- Strength member of an insulating rod that links an earthed crank to a live disconnector blade at 12 kV.
- Each end sits in a steel end fitting, whose ferrule is 22 mm outside and 24 mm deep. The ferrules are bored to suit this part and crimped onto it.
- The floors of the two ferrules lie 210.3 mm apart, which leaves 162 mm between their mouths.
- Silicone sheds are moulded round the part and the ferrules afterwards, and keep the weather off.
- Load, pull or push along the axis: 250 N on a 309 mm handle against a jammed blade, with the crank's lever down to 90 mm, gives 250 x 309/90 = 0.86 kN.
- It must withstand a 75 kV impulse, and frost and summer sun on a pole.
- 3,000 a year.

The link must be strong along its length and must not conduct, which rules out metal. Pultruded glass fibre has its fibres running from end to end, in line with the load, and comes as finished round bar. Sawing it to length is the only work.

A 16 mm bar leaves the 22 mm ferrules a wall of 3 mm to crimp. The load of 0.86 kN puts only 0.86 kN / 201 mm² = 4.3 MPa on the bar. The joint is the place to watch: spread over a surface of π x 16 x 24 = 1,206 mm², the load is 0.7 MPa of shear, so a plain bar needs no groove or thread that would cut its fibres.

It is 210 mm long, 0.3 mm less than the distance between the floors. The bar therefore never holds the fittings apart, and their eyes can be set to the right distance before crimping.

The part in FreeCAD (millimetres):

```python
"""Pull rod core."""

import FreeCAD as App
import Part
from FreeCAD import Vector
from math import cos, radians, sin


def polar(radius, angle, about=Vector(0, 0, 0)):
    return about + Vector(radius * cos(radians(angle)), radius * sin(radians(angle)), 0)


ARM_HIGH = 446
SWITCH_AT = Vector(162, 140, 0)
HINGE_AT = Vector(165, ARM_HIGH, 0)
CRANK_LONG = 108
CRANK_ANGLE = 27.5
HORN_LONG = 88
HORN_ANGLE = 25.5
PULL_FOOT, PULL_HEAD = polar(CRANK_LONG, CRANK_ANGLE, SWITCH_AT), polar(HORN_LONG, HORN_ANGLE, HINGE_AT)
PULL_LONG = PULL_FOOT.distanceToPoint(PULL_HEAD)
FERRULE_FLOOR = 42
PULL_CORE = 16

result = Part.makeCylinder(PULL_CORE / 2, round(PULL_LONG - 2 * FERRULE_FLOOR - 0.5))
Part.show(result)
```
